Two controller boards on a wearable robot are mounted on flat structural plates, one upright and one level. Each needs a carrier between board and plate.

Datum: centre of the board.

- Board: 68.6 × 53.3 mm, 1.6 mm thick, with 3.2 mm holes at (−20.3, −24.1), (−19, 24.1), (31.8, −19), (31.8, 8.9)
- The plate has M3 threads at the same four places, 8 mm deep
- Solder tails stand up to 3 mm below the board and must touch nothing
- The tail nearest to a hole is at (−15.5, 24.1), the first of a socket strip whose body, on top of the board, begins 1.3 mm before it
- The wearer works a joystick stacked on the level board, pressing with about 20 N
- The board's edges should not be the first thing a hand or sleeve catches
- Indoors, dry
- Four a year

The plate and board share one hole pattern, so a single set of M3 screws can clamp board, carrier and plate. The carrier needs only clearance holes of 3.4 mm and no threads. At (−19, 24.1) there is no room for a screw's head: the socket strip begins 2.2 mm from the hole's centre, and an M3 head reaches 2.8 mm. That screw is left out, and the other three hold the board.

It is printed in PA12, which insulates. Four posts, 7 mm across and 7 mm high, hold the board; above the 2.5 mm base this leaves 4.5 mm for solder tails of 3 mm. The post at (−19, 24.1) takes no screw and is solid, with its +X side cut flat 2 mm from its centre, down to the base. Left round, it would reach 3.5 mm, and the tail at that distance would come down on its edge and keep the board from seating; the flat stays 1.5 mm from the tail's centre. The thumb's 20 N goes straight down the posts into the plate.

The base reaches 2.5 mm past the board on every side, but it ends 4.5 mm below it, so alone it would let a sleeve at the board's height catch the board's bare edge. A rim along the base's edge, 2 mm thick, therefore rises to 9 mm above the plate, 0.4 mm higher than the board's top, and leaves a gap of 0.5 mm round the board. At the −X end it has two openings, 15 mm wide, for the power and USB sockets; these overhang the board, so a hand meets them before the board's edge. A 40 by 34 mm opening in the middle saves material where nothing bears.

The model, in build123d:

```python
"""Board tray. X and Y from the board's centre; Z = 0 on the plate, with the board's underside at TRAY_HIGH."""

import math
from functools import cache
from build123d import *

CLEAR = {3: 3.4, 3.5: 3.9, 4: 4.5, 5: 5.5, 10: 10.5}
UNO, UNO_HOLES = (68.6, 53.3, 1.6), [(-20.3, -24.1), (-19, 24.1), (31.8, -19), (31.8, 8.9)]  # Arduino Uno R3
TRAY_HIGH = 7
RIM_HIGH, SOCKET_GAP, SOCKETS_Y = 9, 15, (-17.5, 11.5)  # the rim is open for the power and USB sockets
CUT = Mode.SUBTRACT


def outline(corners):
    """A face through corners (x, y) or (x, y, radius)."""
    points, runs, edges = [Vector(*c[:2]) for c in corners], [], []
    for k, c in enumerate(corners):
        p, r = points[k], c[2] if len(c) > 2 else 0
        a, b = (points[k - 1] - p).normalized(), (points[(k + 1) % len(points)] - p).normalized()
        half = math.acos(a.dot(b)) / 2
        runs.append((p + a * (r / math.tan(half)), p + (a + b).normalized() * (r / math.sin(half) - r), p + b * (r / math.tan(half))))
    for run, following in zip(runs, runs[1:] + runs[:1]):
        if (run[0] - run[2]).length > 1e-6:
            edges.append(Edge.make_three_point_arc(*run))
        if (run[2] - following[0]).length > 1e-6:
            edges.append(Edge.make_line(run[2], following[0]))
    return Face(Wire(edges))


def oblong(x0, x1, y0, y1, r=0):
    return outline([(x0, y0, r), (x1, y0, r), (x1, y1, r), (x0, y1, r)])


def pad(at, width, height, r=0):
    return oblong(at[0] - width / 2, at[0] + width / 2, at[1] - height / 2, at[1] + height / 2, r)


def slab(faces, z0, z1, mode=Mode.ADD, plane=Plane.XY):
    faces = faces if isinstance(faces, list) else [faces]
    extrude([plane.offset(z0).location * f for f in faces], amount=z1 - z0, dir=plane.z_dir, mode=mode)


def bosses(points, d, z0, z1, mode=Mode.ADD, plane=Plane.XY):
    with Locations(*(plane.location * Pos(*p[:2], (z0 + z1) / 2) for p in points)):
        Cylinder(d / 2, abs(z1 - z0), mode=mode)


def holes(points, d, z0, z1, plane=Plane.XY):
    bosses(points, d, z0, z1, CUT, plane)


@cache
def make_board_tray():
    (x, y), screws = UNO_HOLES[1], UNO_HOLES[:1] + UNO_HOLES[2:]  # a socket strip leaves no room for a screw at the second hole
    with BuildPart() as p:
        slab(pad((0, 0), UNO[0] + 5, UNO[1] + 5, 3), 0, RIM_HIGH)
        slab(pad((0, 0), UNO[0] + 1, UNO[1] + 1, 1), 2.5, RIM_HIGH, CUT)
        slab([pad((-UNO[0] / 2, at), 10, SOCKET_GAP) for at in SOCKETS_Y], 2.5, RIM_HIGH, CUT)
        slab(pad((4, 0), 40, 34, 4), 0, 2.5, CUT)
        bosses(UNO_HOLES, 7, 0, TRAY_HIGH)
        slab(pad((x + 3, y), 2, 6), 2.5, TRAY_HIGH, CUT)  # clears the strip's first solder tail
        holes(screws, CLEAR[3], 0, TRAY_HIGH)
    return p.part


result = make_board_tray()
```
